- Holds three AA cells (up to 14.5 x 50.5 mm) on the back of a toy robot; 100,000 a year, indoor use.
- Datum: on the middle cell's axis, midway between the contact plates' faces; x across, z up, depth from the open rim toward the robot. Cell axes at x = -15, 0, 15; plus end up in the middle cell, down in the others.
- Robot's flat back: 2.3 mm screws at (±26.6, -3) and (±25.5, 14); leads pass at (25.9, 5) and (-22.4, -12.5).
- Four contact plates, 0.25 thick and 14.3 deep, faces 52.8 apart. Top: x = -2.5 to 9.5 and 27.5 to 32.2. Bottom: -24.5 to -12.5 and 12.5 to 24.5. Spring leaves, 3.6 to 11.6 deep, run from three of them to the cells' minus ends. They go in from the rim and must stay in.
- Door: two hooks, 8 wide and 1.4 thick, reaching x = -35.3, at z = -17 and 15, 1.6 below the rim; M3 insert, 4 x 4, at (28, -10), starting 7.4 deep. The door's screw cup, 8.4 across, reaches 2.9 deep there.
- A reversed cell must not make contact.

The box is an open ABS tray, injection moulded with 1.5 mm walls and 1° of draft. Its depth is the largest cell plus the floor, 14.5 + 1.5, with 0.2 to spare: 16.2 mm.

Every contact stands on the floor between staggered ribs, with 0.14 mm of play on each face at the rim. The ribs' 0.6° of draft takes this up toward the floor (14.7 x tan 0.6° = 0.15 mm), where they lightly nip the plate. After fitting, a 1.3 mm peg is melted over into the contact's notch, so no extra fastener is needed. The program draws the pegs melted over, which would bar the contacts' way in; the mould must be cut from `make_battery_box(staked=False)`, whose pegs stand 1.5 mm above the rim. Low ribs stand 0.7 mm in front of each plate where a plus should bear. A plus button reaches past them; the flat end of a reversed cell can't. Other ribs limit the cell's room to 50.9 mm, so that it can't crush the spring leaves.

The screws' heads lie on the floor beside the cells. The insert sits in a 7.2 mm boss tied to the side wall. The hook slots cut through the wall across the draw, so slides core them, under a 1.4 mm strip of rim.

The part in CadQuery (millimetres):

```python
"""Battery box. X runs across, Y up (the brief's datum is at y = 186), and Z is the depth from the rim, which the comments call the seam."""

import math
import cadquery as cq


def lean(height, degrees):
    return height * math.tan(math.radians(degrees))


def flipped(points):
    return [(-p[0], *p[1:]) for p in points]


def both(points):
    """A symmetric outline from its +x half."""
    return list(points) + flipped([p for p in points if p[0]])[::-1]


def oblong(u0, u1, v0, v1):
    return [(u0, v0), (u1, v0), (u1, v1), (u0, v1)]


SIDES = 1, -1  # along x
CORE_DRAFT = 0.6  # bosses, ribs and wells
BELOW = -1  # the room starts this far under the seam
PLAY = 0.2  # on each side of a door hook
SCREW_HOLE = 2.6
BOX_SCREWS = both([(26.6, 183), (25.5, 200)])
WIRE_HOLES, WIRE_HOLE_D = [(25.9, 191), (-22.4, 173.5)], 3.4  # for the cells' minus and plus leads
CELL_PITCH = 15
CELL_Z = 186
BOX = [(6, 156.3), (11, 153), (31, 153), (35.5, 158), (35.5, 212), (32, 215.8)]
BOX_DEEP, BOX_WALL, DOOR_CUP, DOOR_SCREW = 16.2, 1.5, 2.9, (28, 176)
HOOKS_Z = (169, 201)
HOOK_WIDE = 8
HOOK_X = -33.7
HOOK_T = 1.4
HOOK_PLAY = 0.2
CAPTIVE_D = 3
CAPTIVE_L = 10
INSERT_D, INSERT_L = 4, 4
CONTACT_T = 0.25
CONTACT_GAP = 52.8
CONTACT_PLAY = 0.14
LEAF_ROOT = 2.5
CONTACT_ENDS = {"bridge": -9.5, "plus": -9.5, "minus": -2.2}
CELL_ROOM = 50.9  # a rib stops the cell here, before it oversets the leaf
STAKE_WIDE = 1.3
STAKE_HIGH = 1.9
STAKE_REACH = 1
STAKE_AT = {"bridge": -3.8, "plus": -3.8, "minus": 0}  # out of the way of the cell's plus


def shrunk(outline, by):
    """The outline with every side moved inward."""
    corners = [complex(*p) for p in outline]
    way = math.copysign(1, sum((a.conjugate() * b).imag for a, b in zip(corners, corners[1:] + corners[:1])))
    moved = []
    for before, here, after in zip(corners[-1:] + corners[:-1], corners, corners[1:] + corners[:1]):
        n, m = (1j * way * side / abs(side) for side in (here - before, after - here))
        point = here + by * (n + m) / (1 + (n.conjugate() * m).real)
        moved.append((point.real, point.imag))
    return moved


def pad(outline, top, base, draft, wall=0):
    """A drafted extrusion of a polygon."""
    top, start = top - wall, max(base, 0)
    a, b = ([(*p, z) for p in shrunk(outline, wall + lean(z - start, draft))] for z in (base, top))
    sides = [(a[k - 1], a[k], b[k], b[k - 1]) for k in range(len(outline))]
    faces = [cq.Face.makeFromWires(cq.Wire.makePolygon(corners, close=True)) for corners in (a, *sides, b)]
    return cq.Solid.makeSolid(cq.Shell.makeShell(faces))


def post(at, d, start, end, draft=0):
    """A round post or hole along Z, d across at its start; with draft it narrows toward its end."""
    base, length = cq.Vector(*at, start), end - start
    if draft:
        return cq.Solid.makeCone(d / 2, d / 2 - lean(length, draft), length, base)
    return cq.Solid.makeCylinder(d / 2, length, base)


def tie(at, wide, base):
    """Joins a boss fully to the wall on its +x side, so that the mould needs no fin of steel."""
    return pad(oblong(0, 9, -wide / 2, wide / 2), 50, base, -CORE_DRAFT).translate(cq.Vector(*at, 0))


def contacts():
    """Kind, end of the box (1: top), x of the plus that bears on it (for the minus plate, one pitch past its cell), and the way along x in which its leaf lies, if it has one."""
    return [("bridge", 1, 0, -1), ("bridge", -1, CELL_PITCH, -1), ("minus", 1, 2 * CELL_PITCH, -1), ("plus", -1, -CELL_PITCH, 1)]


def insert_depth():
    """The insert lies so deep that the door's screw, undone, hangs free between it and the door."""
    return DOOR_CUP - BOX_WALL + CAPTIVE_L - INSERT_L


def hook_slots():
    """A slide cores them from the side."""
    wide = HOOK_WIDE / 2 + PLAY
    return [pad(oblong(-BOX[3][0] - 1, HOOK_X, z - wide, z + wide), 2 * (HOOK_T + HOOK_PLAY), HOOK_T, 0) for z in HOOKS_Z]


def box_skin():
    return pad(both(BOX), BOX_DEEP, 0, draft=1).cut(*hook_slots())


def box_room():
    floor, face = BOX_DEEP - BOX_WALL, CONTACT_GAP / 2
    front, back, wall, low = face - CONTACT_PLAY, face + CONTACT_T + CONTACT_PLAY, face + 7, floor - 2.9

    def rib(u0, u1, v0, v1, top=0):
        return pad(oblong(u0, u1, CELL_Z + v0, CELL_Z + v1), 20, top, -CORE_DRAFT)

    ribs = [rib(way * (1.5 * CELL_PITCH + 0.1), way * (1.5 * CELL_PITCH + 1.4), end * 16, end * 22) for way in SIDES for end in SIDES]
    ribs += [rib(way * CELL_PITCH / 2 - 0.6, way * CELL_PITCH / 2 + 0.6, -20, 20, floor - 3.6) for way in SIDES]
    for kind, end, x, way in contacts():  # each plate stands between staggered ribs; the low one at its root keeps a reversed cell off it

        def at(u0, u1, v0, v1, top=0):
            return rib(x + way * u0, x + way * u1, end * v0, end * v1, top)

        far = CONTACT_ENDS[kind]
        beyond = far - (3 if kind == "minus" else 1.5)
        ribs += [
            at(beyond, far - 0.2, front - 1.2, wall),
            at(beyond, far + 1.1, front - 1.2, front),
            at(LEAF_ROOT - 0.8, LEAF_ROOT + 0.5, back, wall),
            at(LEAF_ROOT + 0.15, LEAF_ROOT + 1.45, face - 0.7, wall, low),
            at(STAKE_AT[kind] - STAKE_WIDE / 2, STAKE_AT[kind] + STAKE_WIDE / 2, back, wall),
        ]
        if kind != "plus":
            ribs.append(at(CELL_PITCH - 0.65, CELL_PITCH + 0.65, CELL_ROOM - face, wall, low))

    boss = [post(DOOR_SCREW, INSERT_D + 3.2, DOOR_CUP, 20, -CORE_DRAFT), tie(DOOR_SCREW, 1.3, DOOR_CUP)]
    holes = [post(at, WIRE_HOLE_D, floor - 1, BOX_DEEP + 0.5) for at in WIRE_HOLES]
    holes += [post(at, SCREW_HOLE, floor - 1, BOX_DEEP + 0.5) for at in BOX_SCREWS]
    well = [
        post(DOOR_SCREW, INSERT_D + 0.5, DOOR_CUP - 1, insert_depth(), CORE_DRAFT),
        post(DOOR_SCREW, INSERT_D, DOOR_CUP, insert_depth() + INSERT_L),
        post(DOOR_SCREW, CAPTIVE_D + 0.4, DOOR_CUP, floor - 0.5),
    ]
    room = pad(both(BOX), BOX_DEEP, BELOW, draft=1, wall=BOX_WALL)
    return room.cut(*ribs, *boss).clean().fuse(*holes).clean().fuse(*well).clean()


def stakes():
    """Over each contact: the plastic of the rib behind it, melted over into the contact's notch."""
    back, half = CONTACT_GAP / 2 + CONTACT_T + CONTACT_PLAY, STAKE_WIDE / 2
    places = [(x + way * STAKE_AT[kind], end) for kind, end, x, way in contacts()]
    return [pad(oblong(x - half, x + half, CELL_Z + end * back, CELL_Z + end * (back - STAKE_REACH)), STAKE_HIGH, 0, 0) for x, end in places]


def make_battery_box():
    """The outer body less the room inside, with the stakes."""
    box = cq.Workplane(obj=box_skin()).cut(cq.Workplane(obj=box_room()))
    for stake in stakes():
        box = box.union(cq.Workplane(obj=stake))
    return box


result = make_battery_box()
```
